A rotary table is cranked by hand through a worm shaft, at up to 60 turns a minute and some 40 N at the hand. We need the wheel.

From the shaft's shoulder outward, the seat is 12 mm in diameter and 21 mm long, with a 4 mm key standing 1.5 mm proud. An M6 screw in the shaft's end holds the wheel through a washer 21 mm across and 4 mm thick. A graduated dial with a 40 mm bore has to ride on this part. It reaches from 12 mm behind the shoulder to 12 mm in front of it, and is locked by its own set screw. The grip has an M8 stud 12 mm long and a 16 mm foot.

With the table level, the shaft is 59.5 mm above the machine's surface. Expect coolant and oily hands; 1,000 a year.

The height of the shaft limits the wheel. At 95 mm across it passes 12 mm above the machine's surface, and the grip can stand 37 mm out. A hand force of 40 N there gives 1.5 N m, which the 4 mm key carries easily.

The hub is 39.96 mm across, so the dial slides on and can be turned to zero before its screw is tightened. The hub is 12 mm long up to the back of the rim, where the dial ends. The rim is 14 mm thick and gives the M8 stud full thread.

The front is dished 7 mm deep inside 57 mm, which leaves a flat for the grip's foot. In the middle a raised seat carries the washer, whose top ends flush with the rim. The bore is 22 mm long, 1 mm more than the shaft's seat, so the screw pulls the hub tight.

Every face is one that a turning tool reaches. The keyway is broached, and the wheel is satin plated.

CAD program (CadQuery, mm):

```python
"""Handwheel."""

import cadquery as cq

PLAY = 0.04
BREAK = 0.5
HUB_X = 125.5
HUB_BORE = 12
KEY_W = 4
KEY_RISE = 1.8
RIM_X, RIM_T, RIM_ROUND, HANDWHEEL_D, HUB_D = 137.5, 14, 1.5, 95, 40
HANDWHEEL_L = RIM_X + RIM_T - HUB_X
DISH_D = 57
DISH_DEPTH = 7
DISH_FILLET = 4.8
WASHER_D = 21
WASHER_T = 4
GRIP_R = 37

back, floor, seat = HANDWHEEL_L - RIM_T, HANDWHEEL_L - DISH_DEPTH, HANDWHEEL_L - WASHER_T
hub, rim = (HUB_D - PLAY) / 2, HANDWHEEL_D / 2
wheel = (
    cq.Workplane("XZ")
    .moveTo(HUB_BORE / 2, 0)
    .lineTo(hub - BREAK, 0)
    .lineTo(hub, BREAK)
    .lineTo(hub, back)
    .lineTo(rim - BREAK, back)
    .lineTo(rim, back + BREAK)
    .lineTo(rim, HANDWHEEL_L - RIM_ROUND)
    .tangentArcPoint((rim - RIM_ROUND, HANDWHEEL_L), relative=False)
    .lineTo(DISH_D / 2 + BREAK, HANDWHEEL_L)
    .lineTo(DISH_D / 2, HANDWHEEL_L - BREAK)
    .lineTo(DISH_D / 2, floor + DISH_FILLET)
    .tangentArcPoint((DISH_D / 2 - DISH_FILLET, floor), relative=False)
    .lineTo(WASHER_D / 2 + seat - floor, floor)
    .lineTo(WASHER_D / 2, seat)
    .lineTo(HUB_BORE / 2, seat)
    .close()
    .revolve(360, (0, 0, 0), (0, 1, 0))
)
keyway = cq.Workplane("XY").box(HUB_BORE / 2 + KEY_RISE, KEY_W, HANDWHEEL_L, centered=(False, True, False))
wheel = wheel.cut(keyway)
wheel = wheel.faces(">Z").workplane(origin=(GRIP_R, 0, HANDWHEEL_L)).hole(8)

result = wheel
```
